A boom hinges on a 40 mm pin that must turn with the boom, so that all the sliding happens in the bronze bushes and not in the boom's plates. Design the piece that ties the pin to the boom.

Measure from the pin's axis. At one end the pin has two flats, 30 mm apart and 9 mm long, and this end stands 8.1 mm out from the boom's flat side. A 52 mm cap is screwed onto the pin's end afterwards. The boom's side offers one tapped M6 hole, 25 mm behind the axis and 65 above it. Its thread is in a 9.5 mm plate and starts 4 mm below the surface, under a sheet and a shim with clearance holes.

With 90 kN on the pin and a bush friction of 0.15, the pin tries to turn with about 270 N m, in either direction. The joint is outdoors and must come apart for service. One a machine, 150 a year.

A plate with a flatted hole grips the pin and reaches to the screw. The tapped hole is 69.6 mm from the axis, so 270 N m puts 270 / 0.0696 = 3.9 kN on the screw. In an M6, as the boom offers, that is about 190 MPa in shear over its 20 mm² thread section.

An M6 is still too weak, because it also bends. Tightened to 9 kN, it holds only 0.15 x 9 = 1.4 kN by friction. The other 2.5 kN acts at the middle of the plate, 7.9 mm from the thread. Even with the head held square, that is 2.5 x 7.9 / 2 = 10 N m, or about 780 MPa, on top of 450 from tightening; a 10.9 screw yields at about 900. So the screw is an M12 x 20 of class 8.8. Tightened to 40 kN on faces free of paint, it holds 0.15 x 40 = 6 kN by friction, more than the 3.9 kN, so it isn't bent. It reaches 20 - 7.9 - 4 = 8.1 mm into the boom's 9.5 mm plate. I have asked the boom's designer for an M12 thread in place of the M6, 13.5 mm clearance holes in the sheet and shim over it, and no paint round the hole on any face that the screw clamps.

I cut it from 7.94 mm S355 by laser, which makes the flatted hole in the same pass. That thickness sits just inside the 8.1 mm by which the pin stands out, so the cap traps the plate without clamping it. The hole is 40.4 mm round and 30.3 across the flats, loose enough to slip on. The outline is a 32 mm radius round the pin, which leaves almost 12 mm of rim, and it tapers to an 18 mm radius round a 13 mm screw hole. Zinc plating is enough outdoors.

The model, in CadQuery:

```python
"""Pivot flag."""

from math import acos, cos, degrees, hypot, radians, sin
import cadquery as cq

T8 = 7.94
PIVOT = (-245, 1585)
PIVOT_FLATS = 30
HEEL_SCREWS = [(-270, 1725), (-200, 1725), (-270, 1650)]


def polar(r, angle, about=(0, 0)):
    return (about[0] + r * cos(radians(angle)), about[1] + r * sin(radians(angle)))


def span(a, b):
    return hypot(b[0] - a[0], b[1] - a[1])


def make_pivot_flag():
    """Keeps the pivot pin from turning in the boom's plates. The pin's axis is the origin, x runs toward the screw, and z = 0 lies on the boom's side."""
    tail = (span(PIVOT, HEEL_SCREWS[2]), 0)
    normal = degrees(acos((32 - 18) / tail[0]))
    window = (
        cq.Workplane("XY")
        .circle(40.4 / 2)
        .extrude(T8)
        .intersect(cq.Workplane("XY").box(PIVOT_FLATS + 0.3, 50, T8, centered=(True, True, False)))
    )
    return (
        cq.Workplane("XY")
        .moveTo(*polar(32, -normal))
        .lineTo(*polar(18, -normal, tail))
        .threePointArc(polar(18, 0, tail), polar(18, normal, tail))
        .lineTo(*polar(32, normal))
        .threePointArc(polar(32, 180), polar(32, -normal))
        .close()
        .extrude(T8)
        .cut(window)
        .faces(">Z")
        .workplane(origin=(0, 0, T8))
        .pushPoints([tail])
        .hole(13)  # for an M12 screw, which holds by friction
    )


result = make_pivot_flag()
```
